- Lets staff unlock either of two cargo doors with a key when the power has failed.
- Datum: the key lock's axis, which is level. Its end is a 5.5 mm square with an M4 thread, and it turns a quarter turn both ways from the middle.
- Two upright bolts stand at ±55 to the sides. Each has a knob 28 mm across on its tail, with the underside 18 above the axis.
- A bolt must rise by more than 7.5 to free its door; it can rise 10. Its spring pushes back with 5 N.
- Turning one way lifts one bolt only.
- The space along the axis is narrow, about 4 mm beside the bolts' bodies.
- Rarely used, never oiled. 1,600 a year.

A flat rocker does the job: one arm rises under a knob while the other drops away. It is laser-cut from 2 mm stainless 304, needs no plating and fits the narrow space.

The arms are 6 mm wide with round tips, centred 57 mm out and 14.5 mm above the axis. At rest the tips lie 0.5 mm below the knobs, so the lever never holds a bolt up. Turned by 10.5°, a tip lifts its knob by 9.6 mm, more than the 7.5 mm needed and within the bolt's 10 mm.

The square hole is 5.65 mm, a close slip fit on the lock, in a hub of 14 mm. The spring's 5 N, about 48 mm from the hub's edge, bends the arm with some 20 MPa. The key needs 5 N × 55 mm, or about 0.28 N m. The lock itself would turn further, so it is the end of the bolt's 10 mm that stops the key, at 10.9°. A hard twist of 2 N m then loads the tip with 38 N and bends the arm with some 150 MPa, still below the 205 MPa or so at which 304 yields.

The part in CadQuery (millimetres):

```python
"""Release lever."""

import math

import cadquery as cq

BOLT_AT = (55, 243)
LOCK_H = 30
LOCK_PLATE_T = 2
KEY_RISE = 14
KEY_SQUARE = 5.5
LEVER_T = 2
LEVER_TIP_R = 3
BOTH = (1, -1)

reach, rise = BOLT_AT[0] + 2, LOCK_PLATE_T + LOCK_H - KEY_RISE - LEVER_TIP_R - 0.5

lever = cq.Workplane("XY").circle(7).extrude(LEVER_T)
for s in BOTH:
    arm = (
        cq.Workplane("XY")
        .center(s * reach / 2, rise / 2)
        .slot2D(
            math.hypot(reach, rise) + 2 * LEVER_TIP_R,
            2 * LEVER_TIP_R,
            s * math.degrees(math.atan2(rise, reach)),
        )
        .extrude(LEVER_T)
    )
    lever = lever.union(arm)

key_hole = cq.Workplane("XY").rect(KEY_SQUARE + 0.15, KEY_SQUARE + 0.15).extrude(LEVER_T)
lever = lever.cut(key_hole)

result = lever
```
